Four of these carry the toothed belt whose back turns the ring of a coil winder; one drives, three idle. 600 are needed a year. Distances run forward from the shaft's shoulder, in mm.

- Belt: section L, pitch 9.525, 19 wide, centred at 14. It must run at 7.62 m/s when the shaft turns at 4,800 rpm.
- Shaft: 8 across, ending at 24, with a flat 3.5 from its axis at 14 for an M3 x 8 set screw. The screw must not touch the belt.
- A standing bearing housing, up to 36 across, ends 1 behind the shoulder.
- Two steel rings, 25 bore, 36 outside and 1 thick, keep the belt on. They must stay fixed to the pulley.
- Each belt span is tensioned to 80 N. The driving pulley passes on up to 96 N, with the belt wrapped round half of it.

Speed decides the number of teeth. At 4,800 rpm the shaft makes 80 turns a second, and 7.62 m/s needs 7,620/(80 × 9.525) = 10 teeth. Half of them are in mesh on the driving pulley, so each takes about 96/5 = 19 N.

The blank is sawn from extruded 6061 pulley stock, which already has its teeth, and is then turned. No teeth are cut for 600 pieces a year.

Extruded stock can't have flanges, so each end is turned down to a 24.9 seat for a steel ring, and its rim is peened over the ring at eight points. The toothed part is 20 wide, which gives the 19 belt 0.5 on each side.

A hub 16 across and 4 long reaches back to the shaft's shoulder, centres the belt at 14 and keeps the rear flange clear of the housing.

The set screw's hole opens in the floor of a tooth gap. The screw ends 11.5 from the axis and the floor lies at 12.6, so the belt passes over it.

CAD program (build123d, mm):

```python
"""Belt pulley. z runs forward, and the shaft's shoulder is at z = 13."""

import functools
import math
from build123d import *

RING_W = 27
CARTRIDGE_W = (-20, 12)
NOSE_W = CARTRIDGE_W[1]
SHAFT_D = 8
COLLAR_W = NOSE_W + 1
L_PITCH = 9.525
L_TEETH = 10
L_LAND = 0.38
L_R = L_PITCH * L_TEETH / (2 * math.pi)
BELT_W = RING_W
PULLEY_W = (RING_W - 10, RING_W + 10)
FLANGE_BORE = 25
STAKED_D, STAKES = 26.6, 8
PULLEY_SCREW_W = BELT_W
CUT = Mode.SUBTRACT
ON_BASE = (Align.CENTER, Align.CENTER, Align.MIN)


def facing(origin, z_dir, x_dir=None):
    return Location(Plane(origin, x_dir=x_dir, z_dir=z_dir))


def rod(d, z0, z1, places=((0, 0),), mode=Mode.ADD):
    with Locations(*[(*p, z0) for p in places]):
        Cylinder(d / 2, z1 - z0, align=ON_BASE, mode=mode)


def bore(d, z0, z1, places=((0, 0),)):
    rod(d, z0, z1, places, CUT)


def drill(d, start, along, depth, mode=CUT):
    with Locations(facing(start, along)):
        Cylinder(d / 2, depth, align=ON_BASE, mode=mode)


def turned(profile, mode=Mode.ADD):
    """Revolves a closed profile of (diameter, z) about z."""
    revolve(Face(Wire.make_polygon([(d / 2, 0, z) for d, z in profile])), Axis.Z, mode=mode)


@functools.cache
def make_belt_pulley(staked=True):
    """The rims of its two seats are peened over the flanges."""
    (w0, w1), top, seat = PULLEY_W, L_R - L_LAND, FLANGE_BORE - 0.1
    rim = [(18, 0.5), (STAKED_D, 0.3), (STAKED_D, 0)] if staked else [(seat, 0.5)]
    with BuildPart() as p:
        with BuildSketch(Plane.XY.offset(w0)):
            Circle(top)
            with PolarLocations(top, L_TEETH):
                Polygon((0, -2.6), (0, 2.6), (-2.2, 1.8), (-2.2, -1.8), align=None, mode=CUT)  # ISO 5294, section L
        extrude(amount=w1 - w0)
        for w, out in ((w0, -1), (w1, 1)):
            turned([(d, w + out * (1 + z)) for d, z in [(0, -1), (0, 0.5), *rim, (seat, 0), (seat, -1)]])
            if staked:
                with PolarLocations(STAKED_D / 2 + 0.7, STAKES):
                    bore(2.6, *sorted((w + out, w + 2 * out)))  # marks of the staking punch
        rod(16, COLLAR_W, w0)
        Hole(SHAFT_D / 2)
        drill(3, (0, 0, PULLEY_SCREW_W), (1, 0, 0), 15)
    return p.part


result = make_belt_pulley()
```
